When a robotic forearm falls limp into its fully bent position, a steel lever 8 mm thick on the elbow shaft swings into this pad, which must absorb 1.7 J before the lever meets a metal shoulder 5 degrees later. The pad lies in a closed pocket that runs from 31.5 to 48 mm from the shaft's axis and is 11 mm wide along it; the pocket's back wall is 8 mm behind the lever's face at first touch, and the lever reaches out to 46 mm. Two are needed a year, for dry rooms at 15 to 30 °C.

Urethane takes much energy in little space, but it changes shape and not volume, so the pad must leave room to bulge. I use TPU of 90 Shore A, sawn from strip as a plain block 10 x 8 x 8 mm and glued to the back wall.

It is 8 mm thick to meet the lever at first touch, and as wide as the lever, with 1.5 mm free on each side. Along the lever it covers radii 34 to 44 mm.

At the middle radius of 39 mm, 5 degrees are 3.4 mm of squeeze, so 1.7 J means a mean force of 500 N, or 6 MPa on 80 mm². At the metal its 640 mm³ fill about 80% of the space left. I estimate 1.8 J by then; that margin is small and must be tested.

CAD program (CadQuery, mm):

```python
"""Bend pad, drawn round its own middle, which lies 39 mm from the shaft's axis. X runs out along the lever, Y along the shaft, Z through the thickness that is squeezed."""

import cadquery as cq

FAR_OUT = 43
LEVER_Y = (FAR_OUT + 0.5, FAR_OUT + 8.5)
BENT_END = {"pad_r": 34, "pad": 8}
PAD_END_R = 44

pad = cq.Workplane("XY").box(
    PAD_END_R - BENT_END["pad_r"], LEVER_Y[1] - LEVER_Y[0], BENT_END["pad"]
)

result = pad
```
